Line crews open our fuse cutout by hooking a pole into its tube and pulling outward, with up to 200 N. The hook needs a 20 mm opening. The same part carries the latch at the tube's top.

Datum: tube axis, and the shoulder where the tube narrows to 22 mm. x points to the worker, z up. Ribs below the shoulder reach 15 mm out.

- Contact arm: 5 mm thick, with a 0.8 mm spring washer each side, on a 5 mm pin at x −26.5, z 8. It passes 20 A to the part.
- Guide arm of the tube: a web 4.4 mm thick, with a 4 mm pin at x −21, z −4.5.
- Two contact leaves, 14 mm apart, sit on both pins.
- A ferrule, 30 mm across, slides on the tube from z 32 up. Its lug, x 10 to 21, has its top at z 38 and must be stopped after rising 12 mm.

Weather: 30 years of rain and sun. Volume: 20,000 a year.

Pulling eye, arm pivot and ferrule stop all have to hold their places on one tube, so I make them one casting. Aluminium bronze is strong, weathers well and carries the arm's current. Sand casting gives the open ring, the cored slot and the hook without much machining.

The collar is 22 mm high and reamed to 22.23 mm. That leaves 0.1 mm all round for epoxy, and the 4 mm pin through the guide arm keeps it from turning or lifting.

The ring is 32 mm inside, so a 20 mm hook finds it easily from the ground. Its section is 6.9 mm round. As a free ring under 200 N it sees 200 × 19.5 / π = 1,240 N mm, on 32 mm³: 38 MPa.

On the other side, a clevis 14 mm wide has a 6.6 mm slot, just the arm and its two washers. Its contact faces are silvered.

A horn 6 mm thick rises past the ferrule and hooks inward at z 50, where it stops the lug after 12 mm.

CAD program (build123d, mm):

```python
"""Pull ring. x is from the tube's axis; the shoulder, z 0 in the brief, is at z = 102 here."""

from build123d import *

DRAFT = 2
CAST_EDGE = 0.8
STROKE = 12
CORE_D = 22
RIB_R = 15
COLLAR_Z = (102, 124)
COLLAR_BORE = 22.23  # 7/8 inch reamer
FERRULE_D = 28.5
LUG_TOP = 140
RING_X, RING_Z, RING_D, RING_SECTION = 40.5, 98.5, 39, 6.5
HORN = [(12, 122), (12, 103), (16, 101), (17, 77, 1.5), (27, 77, 1.5), (RING_X, RING_Z, 5), (52, 112, 2), (46, 122, 10), (38.5, 140, 20), (32, 160.5, 2),
        (15.5, 160.5, 1.5), (15.5, LUG_TOP + STROKE), (22, LUG_TOP + STROKE, 1.5), (23, 124, 2)]
CLEVIS = [(-12, 103), (-12, 118), (-31.5, 117, 5), (-32.5, 104, 8), (-23, 91, 4.5), (-16, 95, 4)]
CLEVIS_HALF, CLEVIS_GAP = 7, 6.6
ARM_PIVOT = (-26.5, 110)
ARM_PIN = 5
ANCHOR = (-21, 97.5)
ANCHOR_PIN = 4


def outline(corners):
    with BuildSketch() as sketch:
        Polygon(*[c[:2] for c in corners], align=None)
        for x, y, radius in (c for c in corners if len(c) > 2):
            fillet(sketch.vertices().sort_by_distance((x, y))[0], radius)
    return sketch.sketch.face()


def disc(x, y, d):
    return Face(Wire.make_circle(d / 2, Plane((x, y, 0))))


def spun(corners):
    """A body of revolution about z from corners (r, z)."""
    return Solid.revolve(Plane.XZ * outline(corners), 360, Axis.Z)


def raised(face, start, end, taper=0, edge=0):
    """A face in xy extruded from z = start to end, leaning in by taper, its last edge rounded."""
    body = Solid.extrude(face, (0, 0, abs(end - start)))
    if taper:
        body = body.draft(body.faces().sort_by(Axis.Z)[1:-1], Plane.XY, taper)
    if edge:
        body = body.fillet(edge, body.faces().sort_by(Axis.Z)[-1].edges())
    return Pos(0, 0, start) * (body if end > start else body.mirror(Plane.XY))


def side(face, start, end, taper=0, edge=0):
    """A side outline (x, z) extruded from y = start to end."""
    return Plane.XZ * raised(face, -start, -end, taper, edge)


def slab(face, half, taper=0, edge=0):
    """A side outline extruded both ways from the parting y = 0."""
    return [side(face, 0, y, taper, edge) for y in (half, -half)] if taper else [side(face, -half, half)]


def pull_ring_core():
    """The collar's bore as cast, the slot of the clevis, and room for the tube body's ribs."""
    with BuildPart() as part:
        add(spun([(0, 65), (RIB_R + 0.3, 65), (RIB_R + 0.3, COLLAR_Z[0]), (CORE_D / 2 - 1.6, COLLAR_Z[0]), (CORE_D / 2 - 1.6, COLLAR_Z[1] + 15), (0, COLLAR_Z[1] + 15)]))
        add(slab(outline([(-45, 80), (0, 80), (0, COLLAR_Z[0]), (-FERRULE_D / 2, COLLAR_Z[0]), (-FERRULE_D / 2, 122), (-45, 122)]), CLEVIS_GAP / 2))
    return part.part


def pull_ring_casting():
    with BuildPart() as part:
        add(slab(outline(HORN), 3, DRAFT, 1.2))
        add(slab(outline([(28, 153), (34.5, 139, 1), (38, 140.5, 1), (32.3, 159.5, 1)]), 4.2, DRAFT))
        add(slab(disc(RING_X, RING_Z, RING_D - 1), 4), mode=Mode.SUBTRACT)
        with Locations(Plane.XZ * Pos(RING_X, RING_Z)):
            Torus(RING_D / 2, RING_SECTION / 2 + 0.2)
        add(spun([(0, COLLAR_Z[0]), (FERRULE_D / 2, COLLAR_Z[0]), (FERRULE_D / 2, COLLAR_Z[1] - 0.6), (CORE_D / 2 - 1.6, COLLAR_Z[1]), (0, COLLAR_Z[1])]))
        add(slab(outline(CLEVIS), CLEVIS_HALF, DRAFT, CAST_EDGE))
        add(pull_ring_core(), mode=Mode.SUBTRACT)
    return part.part


with BuildPart() as part:
    add(pull_ring_casting())
    add(raised(disc(0, 0, COLLAR_BORE), *COLLAR_Z), mode=Mode.SUBTRACT)
    add(slab(disc(*ARM_PIVOT, ARM_PIN + 0.1), 8) + slab(disc(*ANCHOR, ANCHOR_PIN + 0.1), 8), mode=Mode.SUBTRACT)

result = part.part
```
